Joins 24 motor coils into a three-phase star, 5 A rms per phase and 16 A briefly. Angles run anticlockwise from the first tooth, seen from the core.

- Supports: 24 posts, 15° apart, from radius 24.5 to 24.95, each with a 0.8 mm wide peg on top.
- Coil ends: 0.6 mm wire, at radius 19.64, +4.6° from each tooth, and 19.70, −6.5°. They must go in sideways from the bore, all at once.
- Phase leads, 1.2 mm over insulation: joints at −7.5°, 22.5° and 52.5°, then 5.7 mm anticlockwise round the rim.
- Sensor leads, 0.8 mm: joints at −32° (anticlockwise) and −43° (clockwise).
- Thermistor: two 0.2 mm legs, 1.1 mm apart, at −37.5°.
- Leads and thermistor sit at radius 23.8; leads lie level with the board, then bend away from the core: phase leads at 3.6 mm radius, sensor leads at 2.4 mm, 5.3 mm from their joints.
- Room: radius 18.7 to 25.2, 1 mm thick, potted afterwards.
- 10,000 a year.

An etched FR4 ring joins the 48 coil ends without loose wire between them. Four copper layers give each phase its own, and one more to join coils in pairs. The ring is 0.8 mm thick and runs from 38.8 to 49.8 mm diameter, which leaves room for potting on both sides.

The coil ends decide the inner edge. Each has a plated slot 0.8 mm wide that opens to the bore, with its round end centred on the wire, so a cone can push them all outward together.

At the rim, notches of 0.5 mm radius fit round 17 of the pegs, and centre and clock the board; the other seven pegs fall in the leads' bays. Phase leads get slots of 3 by 1 mm, sensor leads 1.6 by 0.6, and the thermistor two 0.4 mm holes. Beside each lead joint the rim is cut back to radius 23.15 for 7.5 mm, so the insulated lead lies level with the board. About 3 mm of ring remains there between bay and coil slots.

The phase leads set the bays' length. Where such a lead bends away from the core, it would run 0.35 mm into the board's edge at the far end of a 7 mm bay, which could cut its insulation. At 7.5 mm the lead clears the edge by 0.15 mm, and 0.4 mm of rim is left between the bay and the next peg's notch.

The model, in FreeCAD:

```python
"""Connection board. Joins the coils in star, and takes the leads and the thermistor."""

import FreeCAD as App
import Part
from FreeCAD import Vector
from math import asin, atan2, cos, degrees, hypot, radians, sin, sqrt

STATOR_D = 52  # seat, bonded into the joint housing's 52 H8 bore
SLOTS = 24
SLOT_PITCH = 360 / SLOTS
TOOTH_W = 2.3
SHOE_BACK = 19.15  # from the axis to the back of a tooth's shoe
LINER_T = 0.1
WIRE_PITCH = 0.65  # IEC 60317-13 grade 1, class 200: 0.649 over the enamel at most
LAYER_TURNS = 8
COIL_W = LAYER_TURNS * WIRE_PITCH
COIL_R = SHOE_BACK + LINER_T + COIL_W / 2
COIL_SIDE = (TOOTH_W + WIRE_PITCH) / 2 + LINER_T  # first layer, from the tooth's middle
COIL_START = (COIL_R - (COIL_W - WIRE_PITCH) / 2, COIL_SIDE)
COIL_END = (COIL_START[0], -COIL_SIDE - WIRE_PITCH)
POST_FACE = 24.5  # from the axis
PEG = (0.8, 0.7)  # across, high
PEG_PLAY = 0.1  # on a side
BOARD_D = 49.8
BOARD_BORE = 38.8
BOARD_T = 0.8
BOARD_CORNER = 0.5
TAIL_SLOT = (1.2, 0.8)  # long, wide; open to the bore, so that a coil end goes in from the side
LEAD_R = 23.8
BAY_R = 23.15
BAY_L = 7.5  # clears the phase leads' bends by 0.15
PHASE_SLOT = (3, 1)  # long, wide
SENSOR_SLOT = (1.6, 0.6)  # long, wide
SENSOR_SPREAD = 5.5  # degrees from the thermistor to each joint
NTC_ANGLE = -2.5 * SLOT_PITCH
NTC_PITCH = 1.1
NTC_HOLE = 0.4
PHASE_LEADS = [((2 * phase - 0.5) * SLOT_PITCH, 1, PHASE_SLOT) for phase in range(3)]  # U, V, W
SENSOR_LEADS = [(NTC_ANGLE + way * SENSOR_SPREAD, way, SENSOR_SLOT) for way in (1, -1)]
LEADS = PHASE_LEADS + SENSOR_LEADS


def polar(radius, angle):
    return Vector(radius * cos(radians(angle)), radius * sin(radians(angle)), 0)


def round_leads(length):
    """A length on the leads' circle, in degrees."""
    return degrees(length / LEAD_R)


def turned(shape, angle):
    """A copy, turned about the board's axis."""
    return shape.rotated(Vector(0, 0, 0), Vector(0, 0, 1), angle)


def disc(radius, centre=Vector(0, 0, 0)):
    return Part.Face(Part.Wire(Part.makeCircle(radius, centre)))


def slot(length, width):
    """A round-ended slot along x, centred on the origin."""
    x, r = (length - width) / 2, width / 2
    return Part.Face(Part.Wire([
        Part.LineSegment(Vector(-x, -r, 0), Vector(x, -r, 0)).toShape(),
        Part.Arc(Vector(x, -r, 0), Vector(x + r, 0, 0), Vector(x, r, 0)).toShape(),
        Part.LineSegment(Vector(x, r, 0), Vector(-x, r, 0)).toShape(),
        Part.Arc(Vector(-x, r, 0), Vector(-x - r, 0, 0), Vector(-x, -r, 0)).toShape(),
    ]))


def bay_corner(angle, way):
    """Points of a bay's rounded corner: on its side, halfway, and on its floor."""
    centre_r = BAY_R + BOARD_CORNER
    centre_angle = angle + way * degrees(asin(BOARD_CORNER / centre_r))
    centre = polar(centre_r, centre_angle)
    side = polar(sqrt(centre_r**2 - BOARD_CORNER**2), angle)
    floor = polar(BAY_R, centre_angle)
    outward = (side - centre) + (floor - centre)
    middle = centre + outward * (BOARD_CORNER / outward.Length)
    return side, middle, floor


def lead_bay(start, end):
    """A bay between two angles, open to the rim."""
    side_1, middle_1, floor_1 = bay_corner(start, 1)
    side_2, middle_2, floor_2 = bay_corner(end, -1)
    outer_1, outer_2 = polar(STATOR_D, start), polar(STATOR_D, end)
    return Part.Face(Part.Wire([
        Part.LineSegment(side_1, outer_1).toShape(),
        Part.LineSegment(outer_1, outer_2).toShape(),
        Part.LineSegment(outer_2, side_2).toShape(),
        Part.Arc(side_2, middle_2, floor_2).toShape(),
        Part.Arc(floor_2, polar(BAY_R, (start + end) / 2), floor_1).toShape(),
        Part.Arc(floor_1, middle_1, side_1).toShape(),
    ]))


def board_outline():
    """A ring, with a bay in its rim for each lead and a notch for each peg."""
    cuts = []
    for angle, way, (slot_l, slot_w) in LEADS:
        start = angle + way * round_leads((slot_l - slot_w) / 2)
        ends = sorted((start, start + way * round_leads(BAY_L)))
        cuts.append(lead_bay(*ends))
    notch = disc(PEG[0] / 2 + PEG_PLAY, Vector(POST_FACE + (PEG[0] + PEG_PLAY) / 2, 0, 0))
    cuts += [turned(notch, i * SLOT_PITCH) for i in range(SLOTS)]
    return disc(BOARD_D / 2).cut(disc(BOARD_BORE / 2)).cut(cuts)


def tail_slot(end):
    """Radius and angle of the middle of the slot in whose outer end that coil end lies."""
    return hypot(*end) - (TAIL_SLOT[0] - TAIL_SLOT[1]) / 2, degrees(atan2(end[1], end[0]))


def wire_holes():
    """The board's plated openings for coil ends, leads and thermistor."""
    holes = []
    for radius, angle in map(tail_slot, (COIL_START, COIL_END)):
        tail = slot(*TAIL_SLOT).translated(Vector(radius, 0, 0))
        holes += [turned(tail, angle + i * SLOT_PITCH) for i in range(SLOTS)]
    for angle, _, (slot_l, slot_w) in LEADS:
        lead = turned(slot(slot_l, slot_w), 90).translated(Vector(LEAD_R, 0, 0))
        holes.append(turned(lead, angle))
    for y in (-NTC_PITCH / 2, NTC_PITCH / 2):
        holes.append(turned(disc(NTC_HOLE / 2, Vector(LEAD_R, y, 0)), NTC_ANGLE))
    return holes


board = board_outline().cut(wire_holes()).extrude(Vector(0, 0, BOARD_T)).removeSplitter()

result = board
Part.show(result)
```
